- Carries a right-angle gearbox on a machine's flat frame plate, at a distance that keeps the motor clear of the plate.
- Datum: output axis; z from the gearbox's mid-plane toward the machine.
- Gearbox: face at z 53, spigot Ø75 h8 x 3, eight tapped M8 holes 15 deep on Ø90, the first at 22.5°.
- Frame plate: at z 116, with spigot Ø115 x 4 and four M10 on Ø150 at 45°.
- Inside: the gearbox's hollow shaft, Ø40, ends at z 60; the machine's Ø25 shaft runs through.
- Room: the motor and its flange take up everything more than 90.5 from the output axis on one side, up to z 100.
- Loads: 125 Nm of reaction either way, and 4.8 kN across the shaft at z 60.
- Dusty hall, 0 to 40 °C.
- 10,000 a year.

Two bolt circles lie 63 apart along the axis, 90 across at one end and 150 at the other. A bell joins them, open toward the machine so that screwdriver and shaft can get in. It is die cast in aluminium A380, with all walls along the draw.

The bell's wall is about 5 thick and 121 across outside. The radial load bends it with 4.8 kN x 56 = 269 Nm at the plate, about 5 MPa in the plain bell. The floor is 7 thick under the M8 heads.

Eight gussets inside stand midway between the screws, so every head can be reached. They leave 79 clear across the middle for the shaft.

The rim is 180 across and starts at z 105, 5 beyond the motor flange. It is 11 thick at the bolt bosses and cored to 6 between them. The recess is 5 deep for the 4 spigot. Both registers are turned.

The model, in build123d:

```python
"""Output flange."""

from math import cos, radians, sin, tan
from build123d import *

M8_CLEAR = 9
STOCK = 0.5
CORE_DRAFT = 1
RIM_WEB = 6.5
SIDE = 53
SPIGOT_R = 37.5
SIDE_CIRCLE_R = 45
SIDE_HOLES = 8
OUT_FACE, OUT_R, OUT_THICK, OUT_RECESS_R, OUT_RECESS = 116, 90, 11, 57.5, 5
OUT_CIRCLE_R, OUT_HOLE = 75, 11
BELL_R, BELL_WALL, BELL_FLOOR, GUSSETS, GUSSET, GUSSET_TOE_R, GUSSET_TIP = 55.5, 5, 60, 8, 3, 39.5, 107


def slope(length, angle=CORE_DRAFT):
    return length * tan(radians(angle))


def polar(r, angle):
    return r * cos(radians(angle)), r * sin(radians(angle))


def hole_circle(r, count):
    """Evenly spaced places that straddle the centre lines."""
    return [polar(r, (k + 0.5) * 360 / count) for k in range(count)]


def section(corners, plane=Plane.XY):
    """A face through corners (u, v) or (u, v, radius)."""
    with BuildSketch(plane) as sketch:
        Polygon(*[c[:2] for c in corners], align=None)
        for u, v, radius in (c for c in corners if len(c) == 3):
            fillet(sketch.vertices().sort_by_distance((u, v, 0))[0], radius)
    return sketch.sketch.face()


def both_sides(corners):
    return corners + [(-u, *rest) for u, *rest in reversed(corners)]


def turned(corners, mode=Mode.ADD, on=Plane.XY, at=((0, 0),), arc=360):
    """Revolves corners (r, z) about the normal of a plane, at each of the places on it."""
    solid = Solid.revolve(section(corners, Plane.XZ), arc, Axis.Z)
    with Locations(on), Locations(*at):
        add(solid, mode=mode)


def cone(r, start, end, draft, mode=Mode.ADD, **where):
    """A round boss or core that narrows from its start to its end."""
    turned([(0, start), (r, start), (r - slope(abs(end - start), draft), end), (0, end)], mode, **where)


def core_rim(inner_r, outer_r, back, floor):
    """A groove with eight ribs in the back of a flange."""
    with BuildPart() as pockets:
        turned([(inner_r, back), (outer_r, back), (outer_r - 0.5, floor, 1.5), (inner_r + 0.5, floor, 1.5)])
        rib = section(both_sides([(1.4, back - 1), (2, floor + 1)]), Plane.YZ)
        for k in range(8):
            extrude(rib.rotate(Axis.Z, 45 * k), outer_r + 1, mode=Mode.SUBTRACT)
    add(pockets.part, mode=Mode.SUBTRACT)


def bolt_bosses(circle_r, hole, back, face):
    cone(hole / 2 + 3.5, back, face - 2, -3, at=hole_circle(circle_r, 4))
    cone(hole / 2 - 0.3, back, face, 2.5, Mode.SUBTRACT, at=hole_circle(circle_r, 4))


def output_flange_casting():
    face, back, floor, foot = OUT_FACE + STOCK, OUT_FACE - OUT_THICK, OUT_FACE - OUT_RECESS + STOCK, SIDE - STOCK
    outside = BELL_R + BELL_WALL
    with BuildPart() as gusset:
        with BuildSketch(Plane.XY.offset(BELL_FLOOR - 1)):
            with Locations((GUSSET_TOE_R, 0)):
                Rectangle(BELL_R + 2 - GUSSET_TOE_R, GUSSET + 1.5, align=(Align.MIN, Align.CENTER))
        extrude(amount=GUSSET_TIP - BELL_FLOOR + 1, taper=1.3)
        split(bisect_by=Plane((BELL_R, 0, GUSSET_TIP), z_dir=(GUSSET_TIP - BELL_FLOOR - 2, 0, GUSSET_TOE_R - BELL_R)))
    with BuildPart() as casting:
        turned([(SPIGOT_R - 0.7, foot), (outside - 1.2, foot, 5), (outside, back, 2), (OUT_R + 0.3, back), (OUT_R + 0.7, face), (OUT_RECESS_R - 0.3, face),
                (OUT_RECESS_R - 0.7, floor, 0.8), (BELL_R, floor), (BELL_R - 1.2, BELL_FLOOR, 2.5), (SPIGOT_R - 0.3, BELL_FLOOR)])
        with PolarLocations(0, GUSSETS):
            add(gusset)
        core_rim(outside + 2.5, OUT_R - 3.5, back, face - RIM_WEB)
        bolt_bosses(OUT_CIRCLE_R, OUT_HOLE, back, face)
    return casting.part


casting, floor = output_flange_casting(), OUT_FACE - OUT_RECESS
with BuildPart() as flange:
    add(casting)
    turned([(SPIGOT_R + 0.5, SIDE), (OUT_R, SIDE), (OUT_R, OUT_FACE - 0.5), (OUT_R - 0.5, OUT_FACE), (OUT_RECESS_R, OUT_FACE),
            (OUT_RECESS_R, floor), (SPIGOT_R, floor), (SPIGOT_R, SIDE + 0.5)], Mode.INTERSECT)
    with Locations(hole_circle(OUT_CIRCLE_R, 4)):
        Hole(OUT_HOLE / 2)
    with Locations(hole_circle(SIDE_CIRCLE_R, SIDE_HOLES)):
        Hole(M8_CLEAR / 2)

result = flange.part
```
